Job: carry air pressure to a lever, in a gripper where two identical pistons work back to back in one bore. Distances are from the bore's middle.

- Bore: 12 mm, anodised aluminium, full size out to 12.0 mm. Air enters at the middle through a 2.5 mm hole, which must never be blocked.
- Home: inner end at 0.15 mm, outer face at 10.15 mm. Stroke 4.9 mm outwards.
- Lever: a hard-anodised toe, 4 mm radius and 8 mm wide, bears on the outer face with up to 90 N. It slides from the axis to 2 mm off it.
- Seal: bought U-cup, 12 x 7 x 2.55 mm. It must stay in the full bore and off the inlet.
- One piston of each pair carries a 4 x 3 mm disc magnet, put in from the inner end.
- Air may be dry. 3,000 a year.

A toe sliding on the end face and a bore that may run dry both point to acetal, which needs little grease. The toe's line contact at 90 N comes to about 55 MPa, which acetal can carry. Every feature is round one axis, so it is turned from rod.

The body is 11.9 mm, for 0.1 mm of play, and 10 mm long overall. A boss 7 mm across and 1 mm high on the inner end keeps the two main faces 2.3 mm apart at home, so air can always spread from the inlet.

The seal groove is 3 mm wide and 7 mm at its root, from 2.5 to 5.5 mm along the piston. At home the seal is 3.1 mm from the middle, clear of the inlet. At full stroke it ends at 10.6 mm, 1.4 mm inside the full bore.

The magnet snaps past a 3.8 mm bead into a 3.95 mm seat. Both pistons have the seat, so there is one part to make.

The part in build123d (millimetres):

```python
"""Piston. Origin on the boss's end face, which at home is 0.15 mm from the bore's middle; +z points outwards."""

from build123d import *

EDGE = 0.3  # chamfer on the body's end edges and the magnet hole's mouth
BORE_D = 12
PISTON_D, PISTON_L = 11.9, 10
BOSS_D, BOSS_L = 7, 1  # keeps the airway open
GROOVE_Z, GROOVE_W, GROOVE_D = 2.5, 3, 7  # for a 12 x 7 pneumatic lip seal
MAGNET_SEAT_D, MAGNET_SEAT_L = 3.95, 4
BEAD_D, BEAD_L, BEAD_RAMP = 3.8, 0.9, 0.25  # the magnet snaps in behind this bead

with BuildPart() as piston:
    with BuildSketch(Plane.XY.offset(BOSS_L)):
        Circle(PISTON_D / 2)
    extrude(amount=PISTON_L - BOSS_L)
    chamfer(piston.edges().filter_by(GeomType.CIRCLE), EDGE)

    # Stop boss
    with BuildSketch():
        Circle(BOSS_D / 2)
    extrude(amount=BOSS_L)

    # Seal groove
    with BuildSketch(Plane.XY.offset(GROOVE_Z)):
        Circle(BORE_D / 2)
        Circle(GROOVE_D / 2, mode=Mode.SUBTRACT)
    extrude(amount=GROOVE_W, mode=Mode.SUBTRACT)

    # Magnet seat behind its bead
    seat, bead = MAGNET_SEAT_D / 2, BEAD_D / 2
    with BuildSketch(Plane.XZ):
        Polygon((0, 0), (bead + EDGE, 0), (bead, EDGE), (bead, BEAD_L), (seat, BEAD_L + BEAD_RAMP), (seat, MAGNET_SEAT_L), (0, MAGNET_SEAT_L), align=None)
    revolve(axis=Axis.Z, mode=Mode.SUBTRACT)

result = piston.part
```
